- Two of these, one on each upright rail of a switchboard, carry three rows of paired 150 A breakers.
- Datum: the rail's front face, the centreline between the rails, and the middle row.
- Rail: its web stands 246 mm off the centreline. Its flange runs from 245 to 278 mm, with M6 threads at 264 mm, every 17.46 mm of height. One thread is level with the middle row.
- Breaker plates: one per row, at 104.8 mm pitch, with their backs 51 mm in front of the rail. Each is held by an M6 screw at 230 mm, at the row's mid-height; its edge is at 242 mm.
- Below, a cover post occupies the rail from 143 mm under the middle row.
- Load: about 12 kg of breakers and plates on the pair, plus 200 N sideways on one handle, 111 mm in front of the plates' backs.
- Dry indoor air. 8,000 a year.

The plates must stand 51 mm off the rail, and their screws sit 34 mm further in than the rail's threads. A Z section makes both steps with two bends. I laser cut, tap and fold it from 2.66 mm galvanised steel.

- **Web:** it stands 2 mm from the line of the rail's own web, so the push on a plate goes almost straight into the rail. A 200 N push shared by two brackets bends the foot of the web with 100 × 50 = 5,000 N mm. An outer row's plate bears on only the last 87 mm of the bracket. Over 87 × 2.66² / 6 = 103 mm³ that is 49 MPa, well under the steel's yield.
- **Length:** 279.4 mm. One bracket spans all three rows and ends 3.5 mm short of the cover post.
- **Holes:** two of 6.6 mm in the foot, level with the outer rows, and three M6 threads in the top flange, one per row.
- **Symmetry:** both ends are alike about the middle row. Turned half round, the same piece fits the other rail.

CAD program (build123d, mm):

```python
"""Small breaker bracket. Brings the faces of the shallower breakers up to the covers.

Drawn for the right rail. X runs outward from the line of the rail's threads, 264 mm off the centreline;
Y runs up from the middle row, and Z forward from the rail's front face.
"""

from math import dist, radians, sin
from types import SimpleNamespace as Sizes
from build123d import *

INCH = 25.4
MODULE = 1.375 * INCH
CLEAR = {3: 3.4, 4: 4.5, 5: 5.5, 6: 6.6, 8: 9, 10: 11, 12: 13.5}  # clearance holes
SIDES = (-1, 1)
BOX_H = 2292
STACK = 50
STACK_TOP = (BOX_H + STACK * MODULE) / 2
RAIL_T = 2.66
RAIL_OUT = 278
RAIL_SCREW_X = 264
BRACKET_IN, BRACKET_WEB = 218, 248
DECK_T = 9.53
DECK_SCREW_X = 230
LINER_T = 0.25
BAR_PITCH = 95.25
TRIP_BAR = (25, 18)
BRIDGE = 35
LEVER_T = 3.5
SPRING_TILT = 9.5
RECOCKED = 16
THROW = 16.5
CAM_W = 2.6
PLAY = 0.1
FACE_D = 267  # the breakers' faces stand just proud of their covers
LUG_TIER = 31.75


class Frame(Sizes):
    """One size of three-pole breaker: X from line to load end with 0 at the handle, Z from its back."""

    def __init__(self, **sizes):
        super().__init__(**sizes)
        self.poles = (self.pitch, 0, -self.pitch)
        self.walls = [s * self.pitch / 2 for s in SIDES]
        self.parting = self.axis + TRIP_BAR[1] * self.k
        self.strap_top, self.load_top = self.floor + self.strap_t, self.floor + self.load_t
        self.lever_top = self.parting + (LEVER_T * self.k if self.sensor else 0)
        self.reset = RECOCKED if self.sensor else THROW
        self.inside = self.pitch + self.chamber
        self.cams = [s * (self.cheek + self.sheet + 0.2 + CAM_W * self.k / 2) for s in SIDES]
        self.trip_seat = ((TRIP_BAR[0] + self.trip_arm) * self.k, 1.9 * self.k - self.inside)
        self.back = FACE_D - self.depth
        self.deck = self.back - LINER_T - DECK_T
        self.spring_reach = BRIDGE - (self.main_spring[0] / 2 * sin(radians(SPRING_TILT)) + PLAY) / self.k

    def point(self, p, y=0):
        return p[0] * self.k, y, self.axis + p[1] * self.k

    def scaled(self, origin, *points):
        return [((x - origin[0]) * self.k, (z - origin[1]) * self.k) for x, z in points]


SMALL = Frame(
    name="Small", amps=150, k=1, pitch=MODULE, width=104, depth=89, ends=(-83, 69), cavity=(-57, 41), chamber=14.5, pocket=11,
    wall=3, floor=8, axis=30, shield=40, handle_w=25, bosses=[(-63.5, MODULE / 2), (-15, 23.5), (36.5, 23.5)], boss=7.5, case_screw=(2.9, 16), screw_seat=8,
    mount=58, mount_screw=(4, 70), sheet=1.52, yoke_t=1.52, link=1.9, pin=3, cheek=9.7, housing=6.5, frame_screw=(3, 6),
    pins=dict(frame=22, yoke=26, knee=18, link=5, arm=12), trunnion=6, anchor=-8, peg=4, wipe=3.5,
    main_spring=(6.4, 1.25), spring_y=6.15, contact_spring=(6, 1.1, 11), trip_spring=(3, 0.3, 9), trip_arm=10,
    terminal=-72, bolt=6, bolt_length=16, block=(15.9, 18), strap_t=3.04, load_t=3.04, line_w=16, load_w=12.7, shunt=(12, 5, 1), loop=(15.7, 12), weld=24.9,
    contact=-40, tip=(8, 4.5, 2), arm_t=4.76, fingers=(0,), lug_x=54, lug=(18, 18, 28), bore=13, wire_screw=12, lug_bolt=None,
    chute=12.5, chute_end=-35.5, chute_top=49, plate_t=1.21, plate_z=14, plate_pitch=3, notch=-47.5,
    sensor=None, partition=(), levers=[], button_d=4)
MEDIUM = Frame(
    name="Medium", amps=400, k=1.25, pitch=46, width=139, depth=109, ends=(-126, 131), cavity=(-82, 90.5), chamber=20, pocket=16.5,
    wall=3.5, floor=10, axis=35, shield=45, handle_w=35, bosses=[(-72, 23), (97, 23)], boss=9.6, case_screw=(4.8, 25), screw_seat=12,
    mount=118, mount_screw=(5, 80), sheet=1.9, yoke_t=2.66, link=2.66, pin=4, cheek=14.2, housing=10, frame_screw=(4, 8),
    pins=dict(frame=32, yoke=36, knee=28, link=6, arm=20), trunnion=7.5, anchor=-7, peg=6, wipe=2.8,
    main_spring=(10.2, 2), spring_y=8.75, contact_spring=(10, 1.8, 16), trip_spring=(4, 0.4, 11), trip_arm=7.5,
    terminal=-107, bolt=8, bolt_length=25, block=(25.4, 25.4), strap_t=6.35, load_t=6.35, line_w=25.4, load_w=25.4, shunt=(24, 6, 2), loop=(31, 35), weld=43.5,
    contact=-50, tip=(13, 7.8, 2.5), arm_t=7.94, fingers=(0,), lug_x=111, lug=(LUG_TIER, 30, 50.8), bore=22, wire_screw=20, lug_bolt=(6, 20),
    chute=17, chute_end=-47, chute_top=64.5, plate_t=1.9, plate_z=20, plate_pitch=4, notch=-61,
    sensor=Sizes(x=69, bar=25.4, stack=20, limb=6, window=19, coil=10, leads=(110, 90, 90)), partition=(45.2, 47.7),
    levers=[(64, 0), (52.5, -28)], bail=29.2, kick=25, button_d=7, board_rests=[(64, 12.5), (84, -11)])
LARGE = Frame(
    name="Large", amps=800, k=1.5, pitch=2 * MODULE, width=209, depth=140, ends=(-205, 201), cavity=(-124, 123), chamber=30, pocket=28.5,
    wall=5, floor=13, axis=51, shield=46, handle_w=52, bosses=[(-76, 35), (47, 45), (140, 35)], boss=12.5, case_screw=(4.8, 25), screw_seat=12,
    mount=186, mount_screw=(6, 100), sheet=2.66, yoke_t=3.04, link=3.04, pin=6, cheek=20.5, housing=17.5, frame_screw=(5, 10),
    pins=dict(frame=45, yoke=55, knee=40, link=8, arm=35), trunnion=10, anchor=-10, peg=10.5, wipe=2.1,
    main_spring=(15.3, 2.8), spring_y=12.4, contact_spring=(16, 3, 21), trip_spring=(5, 0.5, 14), trip_arm=10,
    terminal=-178, bolt=12, bolt_length=35, block=(38.1, 44.45), strap_t=12.7, load_t=12.7, line_w=44.45, load_w=44.45, shunt=(34, 10, 2), loop=(46, 51), weld=57,
    contact=-66, tip=(20, 24, 3), arm_t=25, fingers=(0,), lug_x=148, lug=(2 * LUG_TIER, 54, 88), bore=22, wire_screw=20, lug_bolt=(10, 35),
    chute=26.5, chute_end=-58, chute_top=106, plate_t=2.66, plate_z=30.5, plate_pitch=5.5, notch=-84,
    sensor=Sizes(x=92, bar=44.45, stack=26, limb=7.5, window=32, coil=16, leads=(140, 110, 105)), partition=(57.8, 61.2),
    levers=[(78, 0), (66, -32), (78, -58)], bail=26.6, kick=35, button_d=7, board_rests=[(83, 14.5), (114, -18)])
MAIN = Frame(**vars(LARGE) | dict(amps=1200, fingers=(-8.3, 0, 8.3), contact_spring=(6.5, 1.3, 13)))
SMALL_FACE = Sizes(
    name="Small", frame=SMALL, field=(-59, 43.5, 86), window=(-17, 17, 10), surround=(-19, 23, 28, -0.5), grip=(7, 9, 12),
    screws=SMALL.bosses, screw_well=6, holes=[(-16, 35, 3), (-56, 40, 2.5)], lids=[(-8, 29, 15.5, 41)], panel=None, socket=None,
    button=(37.5, 39), dials=[], port=None, door=(40.5, 0, 2, 8), board=None, locks=[(51, 0)], gap=0.7)
MEDIUM_FACE = Sizes(
    name="Medium", frame=MEDIUM, field=(-85, 89, 115), window=(-26, 26, 30), surround=(-42, 32, 44, -1.5), grip=(18, 28, 22),
    screws=MEDIUM.bosses, screw_well=6, holes=[(53, 50, 4), (85, 41, 3)], lids=[], panel=(45, 82, 118), socket=None,
    button=MEDIUM.levers[1], dials=[(54.5, y) for y in (19, 4, -11)], port=(78, 50), door=None, board=(48.5, 88.5, 110, 76), locks=[(-93, 0)], gap=2)
LARGE_FACE = Sizes(
    name="Large", frame=LARGE, field=(-100, 108, 184), window=(-31, 31, 44), surround=(-39, 42, 54, -2), grip=(22, 42, 26),
    screws=LARGE.bosses[:2], screw_well=10, holes=[(68, 62, 4), (97, 33, 3)], lids=[], panel=(61, 105, 170), socket=None,
    button=LARGE.levers[1], dials=[(71, y) for y in (23, 5, -13)], port=(93, 64), door=None, board=(62.5, 119.5, 160, 98),
    locks=[(-108, 0), (114, 35), (114, -35)], gap=3)
MAIN_FACE = Sizes(
    name="Main", frame=MAIN, field=(-156, 102, 186), window=(-32, 29, 42), surround=(-48, 47, 78, 8), grip=(14, 40, 22),
    screws=LARGE.bosses[::2], screw_well=12, holes=[(-24, 74, 4), (-17, 65, 4), (-24, 56, 4)], lids=[], panel=None, socket=(4, 14, 2),
    button=LARGE.levers[2], dials=[(75, y) for y in (39, 22, 5, -12)] + [(88, y) for y in (39, 5, -12)],
    port=(93, 72), door=(78, -39, 10, 18), board=(62.5, 119.5, 160, 98), locks=[], gap=3)
MAIN_ROW = Sizes(name="Main", modules=6, face=MAIN_FACE, x=31.5, twin=False, link=(9.53, 57.15, 12), bolt=(10, 25), bolts=(-13, 13))
TWIN_ROW = Sizes(name="Twin", modules=3, face=SMALL_FACE, x=122.5, twin=True, link=(6.35, 19.05, 8), bolt=(8, 20), bolts=(0,))
LEFT_ROW = Sizes(name="Left", modules=4, face=MEDIUM_FACE, x=-42.5, twin=False, link=(6.35, 31.75, 8), bolt=(10, 20), bolts=(0,))
RIGHT_ROW = Sizes(name="Right", modules=4, face=MEDIUM_FACE, x=-BAR_PITCH - MEDIUM.terminal, twin=False, link=(6.35, 31.75, 8), bolt=(10, 20), bolts=(0,))
LARGE_ROW = Sizes(name="Large", modules=6, face=LARGE_FACE, x=-21.5, twin=False, link=(9.53, 50.8, 12), bolt=(10, 25), bolts=(-13, 13))
NEUTRAL_ROW = Sizes(name="Neutral", modules=7, face=None)
FILLER_ROW = Sizes(name="Filler", modules=1, face=None)
SPARE_ROW = Sizes(name="Spare", modules=5, face=None)
ON, OFF = True, False
ROWS = [(NEUTRAL_ROW, ()), (MAIN_ROW, (ON,)), (FILLER_ROW, ()), (TWIN_ROW, (ON, ON)), (TWIN_ROW, (ON, OFF)), (TWIN_ROW, (ON, ON)),
        (LEFT_ROW, (OFF,)), (LEFT_ROW, (OFF,)), (RIGHT_ROW, (OFF,)), (RIGHT_ROW, (OFF,)), (LARGE_ROW, (OFF,)), (SPARE_ROW, ())]


def level(modules):
    """Height above the floor of a line in the stack."""
    return STACK_TOP - modules * MODULE


ROW_LEVELS = [level(sum(r.modules for r, _ in ROWS[:n]) + row.modules / 2) for n, (row, _) in enumerate(ROWS)]
BREAKER_ROWS = [(row, z) for (row, _), z in zip(ROWS, ROW_LEVELS) if row.face]


def bracket_levels(f):
    """The middle of a frame's bracket, and its rows from there."""
    rows = [z for row, z in BREAKER_ROWS if row.face.frame is f]
    middle = sum(rows) / len(rows)
    return middle, [z - middle for z in rows]


UP = (Align.CENTER, Align.CENTER, Align.MIN)
CUT = Mode.SUBTRACT


def folded(points, thickness, radius):
    """The section of a bent strip, from its middle line and inner bend radius."""
    ways = [((b[0] - a[0]) / dist(a, b), (b[1] - a[1]) / dist(a, b)) for a, b in zip(points, points[1:])]
    faces = {1: [], -1: []}
    for (x, y), a, b in zip(points, [ways[0], *ways], [*ways, ways[-1]]):
        reach = thickness / 2 / (1 + a[0] * b[0] + a[1] * b[1])
        turn = a[0] * b[1] - a[1] * b[0]
        for side in SIDES:
            bend = 0 if a is b else radius if turn * side > 0 else radius + thickness
            faces[side].append(((x - side * reach * (a[1] + b[1]), y + side * reach * (a[0] + b[0])), bend))
    rim = faces[-1] + faces[1][::-1]
    with BuildSketch() as sketch:
        Polygon(*(point for point, _ in rim), align=None)
        for point, bend in rim:
            if bend:
                fillet(sketch.vertices().sort_by_distance(point)[0], bend)
    return sketch.sketch


def holes(points, diameter, z0, z1):
    with Locations(*((x, y, z0) for x, y in points)):
        Cylinder(diameter / 2, z1 - z0, align=UP, mode=CUT)


RAIL_FRONT = LARGE.deck
f = SMALL

rows, top = bracket_levels(f)[1], f.deck - RAIL_FRONT
inner, web, outer = (x - RAIL_SCREW_X for x in (BRACKET_IN, BRACKET_WEB, RAIL_OUT))
with BuildPart() as bracket:
    section = folded([(outer, RAIL_T / 2), (web, RAIL_T / 2), (web, top - RAIL_T / 2), (inner, top - RAIL_T / 2)], RAIL_T, RAIL_T)
    extrude(Plane.XZ * section, max(rows) + f.pitch, both=True)
    holes([(0, y) for y in (rows[0], rows[-1])], CLEAR[6], 0, RAIL_T)
    holes([(DECK_SCREW_X - RAIL_SCREW_X, y) for y in rows], 6, top - RAIL_T, top)

result = bracket.part
```
